A heating mat, 2 mm thick, is bonded round a cylindrical pump body of 136 mm radius. It needs an outer cover that protects it, keeps it pressed on and holds the heat loss below 50 W with the body at 80 °C and the room at 20 °C. The mat itself can reach 100 °C.

Heights are from the body's underside, angles from the cable connector. The body is 76 high, and a casing foot of the same radius continues to 88; stay below that. Across 240° the mat has three slots, 30 wide and 6 high, at heights 14, 38 and 62, where lacing can pass under the cover. Leave openings for:
- connector, 0°, height 32, 50.8 square
- purge fitting, 36°, height 36, 25.8 round
- outlet flange, 90°, height 36, 70 round
- two brass water elbows, 62° and 118°, up to 19 wide, from below to height 10

The first three sizes are those of flanges sunk in the body, which reach 137.5 mm radius at most. What stands out further is narrower, except the outlet flange's four screw heads: they reach 139 mm radius, right at the edge of its 70 mm.

It must go on after all of these are fitted. 400 a year.

Since the ports are already in place, the cover has to wrap round, which means a flexible sheet with one seam. Silicone takes the mat's 100 °C with ease. It is laser-cut flat, with no mould, and rolled on.

At 6 mm thick and 92 mm high, the loss is about 0.08 m² × 8 W/m²K × 60 K, or 38 W. It runs from 5 mm below the underside to height 87, so it covers both edges of the mat.

The connector opening is 52 mm square and the outlet's 71 mm round, about half a millimetre larger all round than their flanges at the sheet's mid-thickness. Rolling draws the inner edges in to slightly less than the flanges, which end just beneath them. The elbows come from below, so they get open notches 22 mm wide that end at height 13.

The seam is at 240°, away from every port, and stays about 10 mm open to take up length errors. Three 5 mm eyelets on each side take lacing that pulls the sheet tight and stops its ends peeling.

The model, in FreeCAD:

```python
"""Heater jacket."""

from math import sqrt, tan
import FreeCAD as App
import Part
from FreeCAD import Vector

PURGE_AT, OUTLET_AT, WATER_SPREAD = 36, 90, 28
SEAM_AT = 240
BASE_R = 136
PORT_Z = 36
CONNECTOR_Z = 32
MAT_T, JACKET_T, JACKET_H, JACKET_DROP = 2, 6, 92, 5
CONNECTOR_WINDOW, PURGE_WINDOW, OUTLET_WINDOW, NOTCH_W, NOTCH_H, NOTCH_CORNER = 52, 26, 71, 22, 18, 9.5
SEAM_GAP = 4
EYELET_SPREAD = 5
EYELET_D = 5
LACE_Z = (14, 38, 62)
PIPE_ENDS = [OUTLET_AT - WATER_SPREAD, OUTLET_AT + WATER_SPREAD]


def port(angle, r, z=PORT_Z):
    """On the base's side, with z outward and y up."""
    turn = App.Placement(Vector(0, 0, 0), App.Rotation(Vector(0, 0, 1), angle))
    side = App.Rotation(Vector(0, 1, 0), Vector(0, 0, 1), Vector(1, 0, 0))
    return turn * App.Placement(Vector(r, 0, z), side)


def ellipse(w, h):
    x, y = w / 2, h / 2
    if x >= y:
        curve = Part.Ellipse(Vector(x, 0, 0), Vector(0, y, 0), Vector(0, 0, 0))
    else:  # the major axis comes first
        curve = Part.Ellipse(Vector(0, y, 0), Vector(-x, 0, 0), Vector(0, 0, 0))
    return Part.Wire([curve.toShape()])


def rounded_rectangle(w, h, corner):
    x, y = w / 2, h / 2
    i, j = x - corner, y - corner
    m = corner * sqrt(0.5)
    curves = [
        Part.LineSegment(Vector(-i, -y, 0), Vector(i, -y, 0)),
        Part.Arc(Vector(i, -y, 0), Vector(i + m, -j - m, 0), Vector(x, -j, 0)),
        Part.LineSegment(Vector(x, -j, 0), Vector(x, j, 0)),
        Part.Arc(Vector(x, j, 0), Vector(i + m, j + m, 0), Vector(i, y, 0)),
        Part.LineSegment(Vector(i, y, 0), Vector(-i, y, 0)),
        Part.Arc(Vector(-i, y, 0), Vector(-i - m, j + m, 0), Vector(-x, j, 0)),
        Part.LineSegment(Vector(-x, j, 0), Vector(-x, -j, 0)),
        Part.Arc(Vector(-x, -j, 0), Vector(-i - m, -j - m, 0), Vector(-i, -y, 0)),
    ]
    return Part.Wire([c.toShape() for c in curves])


WINDOWS = [(0, CONNECTOR_Z, CONNECTOR_WINDOW, CONNECTOR_WINDOW, 2),
           (PURGE_AT, PORT_Z, PURGE_WINDOW, PURGE_WINDOW, PURGE_WINDOW / 2),
           (OUTLET_AT, PORT_Z, OUTLET_WINDOW, OUTLET_WINDOW, OUTLET_WINDOW / 2),
           *[(at, -JACKET_DROP, NOTCH_W, 2 * NOTCH_H, NOTCH_CORNER) for at in PIPE_ENDS]]
EYELETS = [(SEAM_AT + side * EYELET_SPREAD, z, EYELET_D, EYELET_D, EYELET_D / 2) for side in (-1, 1) for z in LACE_Z]
r = BASE_R + MAT_T
t = JACKET_T
z0 = -JACKET_DROP
z1 = JACKET_H - JACKET_DROP
open_at = SEAM_AT
gap = SEAM_GAP
cut_outs = WINDOWS + EYELETS

section = Part.Face(Part.makePolygon([Vector(r, 0, z0), Vector(r + t, 0, z0), Vector(r + t, 0, z1),
                                      Vector(r, 0, z1), Vector(r, 0, z0)]))
section.rotate(Vector(0, 0, 0), Vector(0, 0, 1), open_at + gap / 2)
part = section.revolve(Vector(0, 0, 0), Vector(0, 0, 1), 360 - gap)

for angle, z, w, h, corner in cut_outs:
    outlines = []
    for x in (r - 10, r + 10):
        wide = 2 * x * tan(w / (2 * r + t))
        outline = ellipse(wide, h) if corner == w / 2 else rounded_rectangle(wide, h, corner)
        outline.Placement = port(angle, x, z)
        outlines.append(outline)
    part = part.cut(Part.makeLoft(outlines, True))

result = part
Part.show(result)
```
